Inside a robot's wrist, two spur gears carry the tool's rotation from one short cross shaft to the next. Design the driven one. Heights are from the flange face of the sleeve that holds its shaft's bearings.

- Shaft: 20 mm, ground 0.012 mm over, with a 6 × 6 mm key standing 2.5 mm proud and 20 mm long.
- The bearing's inner ring lies flush at height 0. It is about 27 mm across; the outer ring starts at about 37 mm.
- Four M5 socket heads, 5 mm high, stand on the flange on a 78 mm circle.
- Mate: 47 teeth, module 2.5, 20° pressure angle, teeth from 7 to 21 mm, axis 112.5 mm away.
- A shim and circlip close the stack at 21 mm.
- The case leaves a radius of 59.25 mm.
- 21 N m peak, both ways, 3,080 rpm, in grease.

At module 2.5 the centre distance needs 90 teeth in all, so this gear has 43. It is 112.5 mm over the tips and leaves 3 mm to the case.

Its 14 mm face matches the mate. A hub 7 mm long holds the teeth 2 mm above the screw heads. The hub is 32 mm across, so it bears on the bearing's inner ring and stays clear of the outer one. Over the keyway it keeps 3.2 mm of wall. Together they make 21 mm, which fills the stack up to the shim.

Load is light: 21 / 0.054 = 390 N at the teeth, about 30 MPa in bending. Speed is what counts, at 17 m/s on the pitch circle. The steel is therefore 16MnCr5, hobbed and case-hardened against wear, with the bore ground to 20 mm for a light press on the shaft.

The teeth are not ground after hardening, to save cost. Some noise is the price.

The part in build123d (millimetres):

```python
"""Front gear, the driven one. z runs along the shaft, away from the sleeve; the sleeve's flange face, height 0 in the brief, is at z = 94."""

import math
from collections import namedtuple
from build123d import *

X, Y, Z = Vector(1, 0, 0), Vector(0, 1, 0), Vector(0, 0, 1)
CENTRE = ((0, 0),)
Gear = namedtuple("Gear", "module teeth start end backlash", defaults=(0.06,))  # off each mate: 0.12 a mesh
Key = namedtuple("Key", "wide high sunk length")
Round = namedtuple("Round", "outside inside grooves keyseats keyway gear bevel ground spline splined recess", defaults=((), (), (), None, None, None, (), None, None, None))


def spaced(count, first=0):
    return [first + k * 360 / count for k in range(count)]


def polar(radius, angle):
    return radius * math.cos(math.radians(angle)), radius * math.sin(math.radians(angle))


PRESSURE_ANGLE = 20
BEVEL_MODULE, BEVEL_BACKLASH, BEVEL_RUN_OUT = 4, 0.2, 0.17
SHORT_B = 6  # width
SHORT_H = 6  # height
SHORT_L = 20  # length over the round ends
SHORT_KEY = Key(SHORT_B, SHORT_H, 3.5, SHORT_L)
CROSS_GEARS = Gear(2.5, 47, 101, 115), Gear(2.5, 43, 101, 115)
SLEEVE_Y = (36, 94)


def facing(point, way, across=None):
    """The plane through point that looks along way."""
    return Plane(origin=point, z_dir=way, x_dir=across or (Y if abs(Vector(way).X) > 0.9 else X))


def disc(d, start, end, at=CENTRE, plane=Plane.XY, mode=Mode.ADD):
    with Locations(*[plane.location * Pos(x, y, (start + end) / 2) for x, y in at]):
        Cylinder(d / 2, abs(end - start), mode=mode)


def hole(d, start, end, at=CENTRE, plane=Plane.XY):
    disc(d, start, end, at, plane, Mode.SUBTRACT)


def block(xs, ys, zs, plane=Plane.XY, mode=Mode.ADD):
    with Locations(plane.location * Pos(sum(xs) / 2, sum(ys) / 2, sum(zs) / 2)):
        Box(*(abs(b - a) for a, b in (xs, ys, zs)), mode=mode)


def outline(points, plane=Plane.XY):
    """A sketch through the points; a third number rounds that corner."""
    with BuildSketch(plane) as sketch:
        with BuildLine():
            Polyline(*[p[:2] for p in points], close=True)
        make_face()
        for p in points:
            if len(p) > 2:
                fillet(sketch.vertices().sort_by_distance(p[:2])[0], p[2])
    return sketch.sketch


def spun(points, plane=Plane.XY):
    """A solid of revolution about the plane's normal, from points (radius, height, corner radius if any)."""
    with BuildPart() as solid:
        revolve(outline(points, Plane(plane.origin, plane.x_dir, -plane.y_dir)), Axis(plane.origin, plane.z_dir))
    return solid.part


def steps(start, *lengths, bore=False, first=True):
    """Profile of (diameter, end) after (diameter, end), every outer corner chamfered."""
    sign, points = (1 if bore else -1), []
    for k, (d, end) in enumerate(lengths):
        before = sign * (lengths[k - 1][0] - d) if k else 9 * first
        after = sign * (lengths[k + 1][0] - d) if k + 1 < len(lengths) else 9
        lead = 0.5 if d and end - start > 1.5 else 0
        points += [(d + 2 * sign * lead, start), (d, start + lead)] if lead and before > 2.1 else [(d, start)]
        points += [(d, end - lead), (d + 2 * sign * lead, end)] if lead and after > 2.1 else [(d, end)]
        start = end
    return points


def bores(start, *lengths):
    return steps(start, *lengths, bore=True)


def tip_d(gear):
    return round(gear.module * (gear.teeth + 2), 2)


def half_gap(gear, r):
    """Degrees from the middle of a gap to its involute flank."""
    pitch_r, pressure = gear.module * gear.teeth / 2, math.radians(PRESSURE_ANGLE)
    roll = math.acos(min(pitch_r * math.cos(pressure) / r, 1))
    return math.degrees((math.pi * gear.module / 2 + gear.backlash) / (2 * pitch_r) + math.tan(roll) - roll - math.tan(pressure) + pressure)


def splined_bore(gear):
    """Corners of a broached spline; the backlash comes off the shaft."""
    flank = [(r, half_gap(gear._replace(backlash=0), r)) for r in (gear.module * (gear.teeth / 2 + k) for k in (-0.95, -0.3, 0.45, 1.2))]
    tooth = [(r, -half) for r, half in flank[::-1]] + flank
    return [polar(r, middle + half) for middle in spaced(gear.teeth, 180 / gear.teeth) for r, half in tooth]


def tooth_gap(gear):
    """The gap between two involute teeth."""
    pitch_r = gear.module * gear.teeth / 2
    base_r, root_r, out_r = pitch_r * math.cos(math.radians(PRESSURE_ANGLE)), pitch_r - 1.25 * gear.module, pitch_r + 1.2 * gear.module

    def flank(r):
        return polar(r, half_gap(gear, r))

    low = max(base_r, root_r)
    with BuildSketch() as gap:
        with BuildLine() as line:
            Spline(*[flank(low + (out_r - low) * k / 4) for k in range(5)])
            if low > root_r:
                Line(flank(root_r), flank(low))
            mirror(line.edges(), Plane.XZ)
            for x, y in (flank(root_r), flank(out_r)):
                Line((x, y), (x, -y))
        make_face()
    with BuildPart() as solid:
        extrude(Pos(0, 0, gear.start) * gap.sketch, gear.end - gear.start, dir=Z)
    return solid.part


def cone_point(bevel, out, across=0):
    """A point on the back cone of a bevel gear whose apex is the origin: out from the pitch circle, and across the tooth."""
    cone = math.atan2(bevel.teeth, bevel.mate)
    return Vector(BEVEL_MODULE * bevel.teeth / 2 + out * math.cos(cone), across, BEVEL_MODULE * bevel.mate / 2 - out * math.sin(cone))


def bevel_sizes(bevel):
    """Scale of the small end, depth of the root, and radius and centre of the flank's arc on the back cone."""
    reach, pressure = BEVEL_MODULE * math.hypot(bevel.teeth, bevel.mate) / 2, math.radians(PRESSURE_ANGLE)
    radius = reach * bevel.teeth / bevel.mate * math.sin(pressure)
    half = math.pi * BEVEL_MODULE / 4 + BEVEL_BACKLASH / 2
    lean = pressure + half * math.sin(pressure) / radius
    return 1 - bevel.width / reach, 1.15 * BEVEL_MODULE, radius, (-radius * math.sin(lean), half + radius * math.cos(lean))


def bevel_gap(bevel):
    small, root, radius, (out, across) = bevel_sizes(bevel)
    flank = [(u, across - math.sqrt(radius**2 - (u - out) ** 2)) for u in (-root, 0, 1.15 * BEVEL_MODULE)]
    sections = []
    for size, shift in ((1.05, 0), (small, 0), (small, -BEVEL_RUN_OUT)):
        left, right = ([cone_point(bevel, u, side * v) * size + cone_point(bevel, -root) * shift for u, v in flank] for side in (1, -1))
        with BuildLine() as section:
            ThreePointArc(*left)
            Line(left[2], right[2])
            ThreePointArc(*right[::-1])
            Line(right[0], left[0])
        sections.append(Face(section.wire()))
    with BuildPart() as gap:
        loft(sections, ruled=True)
    return gap.part


def keyseat(d, z, key):
    with BuildSketch(facing((d / 2 - key.sunk, 0, z), X, Z)) as slot:
        SlotOverall(key.length, key.wide)
    extrude(slot.sketch, key.high, mode=Mode.SUBTRACT)


def keyway_top(d, key):
    return d / 2 - key.sunk + key.high + 0.3


def turn_piece(piece):
    """Revolves a turned piece, and cuts its grooves, teeth, splines and keyways."""
    outside = [(d / 2, z) for d, z in piece.outside]
    inside = [(d / 2, z) for d, z in piece.inside] or [(0, outside[0][1]), (0, outside[-1][1])]
    add(spun(outside + inside[::-1]))
    for d, floor, start, end in piece.grooves:
        add(spun([(floor / 2, start), (d / 2 + 1, start), (d / 2 + 1, end), (floor / 2, end)]), mode=Mode.SUBTRACT)
    if recess := piece.recess:
        hole(recess.d, recess.bottom, recess.top)
    for wheel in filter(None, (piece.gear, piece.bevel, piece.spline)):
        gap = bevel_gap(wheel) if wheel is piece.bevel else tooth_gap(wheel)
        with PolarLocations(0, wheel.teeth, 180 / wheel.teeth):
            add(gap, mode=Mode.SUBTRACT)
    if teeth := piece.splined:
        extrude(outline(splined_bore(teeth), Plane.XY.offset(teeth.start)), teeth.end - teeth.start, dir=Z, mode=Mode.SUBTRACT)
    for d, z, key in piece.keyseats:
        keyseat(d, z, key)
    if piece.keyway:
        d, key, start, end = piece.keyway
        block((0, keyway_top(d, key)), (-key.wide / 2, key.wide / 2), (start, end), mode=Mode.SUBTRACT)


def cross_gear(gear):
    return Round(steps(SLEEVE_Y[1], (32, gear.start), (tip_d(gear), gear.end)), bores(SLEEVE_Y[1], (20, gear.end)), keyway=(20, SHORT_KEY, SLEEVE_Y[1], gear.end), gear=gear, ground=[-20])


PIVOT_GEAR, FRONT_GEAR = map(cross_gear, CROSS_GEARS)

with BuildPart() as gear:
    turn_piece(FRONT_GEAR)

result = gear.part
```
